Air tubes climb to an inflatable arm from below and need holding where they reach its first link. Design what holds them there.

- The link is a cloth cone. At the holding place, 135 mm from the wall, its outside radius is 69.6 mm.
- Four tubes of 6 mm lie side by side along its underside, within 11° of the middle one way or the other. Their centres are 3.6 mm off the cloth.
- A seam tape 6 mm wide and 0.5 mm thick runs along the link, a quarter turn from the tubes. It is the only place to attach to.
- The tubes hang in slack loops beyond this point. Their weight is about 0.5 N, plus an occasional tug.
- The inflated cloth must not be pinched, and nothing hard may touch people.
- Five a year.

The load is tiny, so comfort for the cloth and the tubes decides. A loop of webbing, 12 mm wide and 1 mm thick, is soft, spreads any tug round the whole link and is sewn down at the seam tape.

The loop isn't a circle. Two half rounds of 70.7 mm inside radius are joined by 7.5 mm straights, and the whole sits 3.7 mm towards the tubes. That puts its inside 78 mm from the axis over the tubes, whose outer sides are at 76 mm. On the far side it clears the cloth by about 1 mm, and a quarter turn round it just passes over the seam tape. So it holds the tubes close without squeezing them.

The end laps the start by about 35 mm, which gives room for stitches without a buckle. The laser seals the cut edges.

The part in CadQuery (millimetres):

```python
"""Root strap.

The origin is on the outside of its start, at the seam tape. X points to the tubes, Y away from the wall,
and Z to the link's axis, 71.7 mm off. On the link, the tubes' side is tilted 4 degrees away from the wall.
"""

import math
import cadquery as cq

WEBBING = 1
STRAP_WIDTH, STRAP_STEP, STRAP_LAP, STRAP_TAIL = 12, 1.2, 20, 3  # it laps its own start by an angle

STRAP_RADIUS = 70.7  # inside, of its two round ends
STRAP_STRAIGHT = 7.5  # between them


def strip_line(steps, thickness, level):
    """Points along a strip at a level over its underside, which starts at the origin: the start, then the middle
    and end of each step. A step is a length, or (angle, inside radius)."""
    x, y, way = 0, level, 0
    points = [(x, y)]
    for step in steps:
        if isinstance(step, tuple):
            angle, radius = step
            r = radius + thickness - level
            centre_x, centre_y = x - r * math.sin(way), y + r * math.cos(way)
            for share in (0.5, 1):
                turned = way + math.radians(angle * share)
                points.append((centre_x + r * math.sin(turned), centre_y - r * math.cos(turned)))
            way = turned
        else:
            for share in (0.5, 1):
                points.append((x + step * share * math.cos(way), y + step * share * math.sin(way)))
        x, y = points[-1]
    return points


def loop_steps(radius, straight):
    """Once round, and on outside its own start."""
    return (straight, (180, radius), straight, (180, radius + STRAP_STEP / 2), straight,
        (STRAP_LAP, radius + STRAP_STEP), STRAP_TAIL)


def draw(outline, steps, points):
    """Draw the steps on from the first point."""
    for step, middle, end in zip(steps, points[1::2], points[2::2]):
        outline = outline.threePointArc(middle, end) if isinstance(step, tuple) else outline.lineTo(*end)
    return outline


steps = loop_steps(STRAP_RADIUS, STRAP_STRAIGHT)
width = STRAP_WIDTH
thickness = WEBBING

under, over = strip_line(steps, thickness, 0), strip_line(steps, thickness, thickness)
outline = draw(cq.Workplane("XZ").moveTo(*under[0]), steps, under)
outline = draw(outline.lineTo(*over[-1]), steps[::-1], over[::-1])

result = outline.close().extrude(width / 2, both=True)
```
